The film head of a pallet wrapper rides up and down a mast. Its back member joins the head's two horizontal plates to the lift trolley. Measure sideways from the mast's centreline, positive toward the load, and up from the lower plate's top face.

- The two plates are 614 mm apart and run from -68 to 370 mm. Each has 6.6 mm holes at -40, 90, 220 and 340 mm, 6 mm behind the trolley's face.
- The trolley's face has M8 threads at -45 and 45 mm, at heights 332 and 572.
- A switch and its lead on the lower plate come within 14 mm of the trolley's face.
- Head and full roll weigh about 80 kg, centred some 110 mm behind the trolley's face. The film pulls with up to 97 N, near the end on the load's side.
- Every kilogram here can stand over 2 m high on a narrow vehicle, so it should be light.
- It is visible from the side.

200 a year.

Strength doesn't set this part. The film's 97 N, acting some 390 mm beyond the nearer trolley screws, bends it with 38 N m. Across 614 mm of 12 mm plate that is under 3 MPa, and the head's overhanging weight adds only about 5. What sets the thickness is the edge: an M6 thread in 12 mm leaves 3 mm on each side, and more than 14 mm would foul the switch lead.

So it is a plain plate, 438 x 614 x 12 mm. In 6061-T6 it weighs 8.7 kg, where steel would weigh 25. That keeps 16 kg off the top of the mast.

It is laser-cut, then tapped from both edges, four M6 threads in each, 15 mm deep. Four 9 mm holes take the trolley screws. The plate's full height spaces the two head plates, so its top and bottom edges must be parallel. It is powder coated to match the head.

CAD program (CadQuery, mm):

```python
"""Spine."""

import cadquery as cq


def grid(first, second):
    return [(a, b) for a in first for b in second]


def pair(size):
    return -size, size


PITCH = {3: 0.5, 4: 0.7, 5: 0.8, 6: 1, 8: 1.25, 10: 1.5, 12: 1.75, 16: 2}  # ISO 261
CLEAR = {3: 3.4, 4: 4.5, 5: 5.5, 6: 6.6, 8: 9, 10: 11, 12: 13.5}  # ISO 273
TROLLEY_T = 8
MOUNT_X = 163
MOUNT_SCREWS = grid(pair(45), (480, 720))
CARRIAGE_Z = 140
COVER_YS = (-70, 372)
PLATE_T, PLATE_GAP, PLATE_INSET = 8, 614, 2
HEAD_YS = (COVER_YS[0] + PLATE_INSET, COVER_YS[1] - PLATE_INSET)
SPINE_X = MOUNT_X + TROLLEY_T
SPINE_T = 12
SPINE_SCREWS = grid([SPINE_X + SPINE_T / 2], (-40, 90, 220, 340))


def blind_threads(part, d, points, z, way, depth):
    drill = round(d - PITCH[d] + 0.01, 1)
    return (
        part.copyWorkplane(cq.Workplane("XY", origin=(0, 0, z)))
        .pushPoints(points)
        .circle(d / 2)
        .cutBlind(way * depth)
        .pushPoints(points)
        .circle(drill / 2)
        .cutBlind(way * (depth + 3 * PITCH[d]))
    )


def make_spine():
    part = (
        cq.Workplane("XY", origin=(0, HEAD_YS[0], 0))
        .box(SPINE_T, HEAD_YS[1] - HEAD_YS[0], PLATE_GAP, centered=False)
        .copyWorkplane(cq.Workplane("YZ"))
        .pushPoints([(y, z - CARRIAGE_Z - PLATE_T) for y, z in MOUNT_SCREWS])
        .circle(CLEAR[8] / 2)
        .cutBlind(SPINE_T)
    )
    for z, way in ((0, 1), (PLATE_GAP, -1)):
        part = blind_threads(part, 6, [(x - SPINE_X, y) for x, y in SPINE_SCREWS], z, way, 15)
    return part


result = make_spine()
```
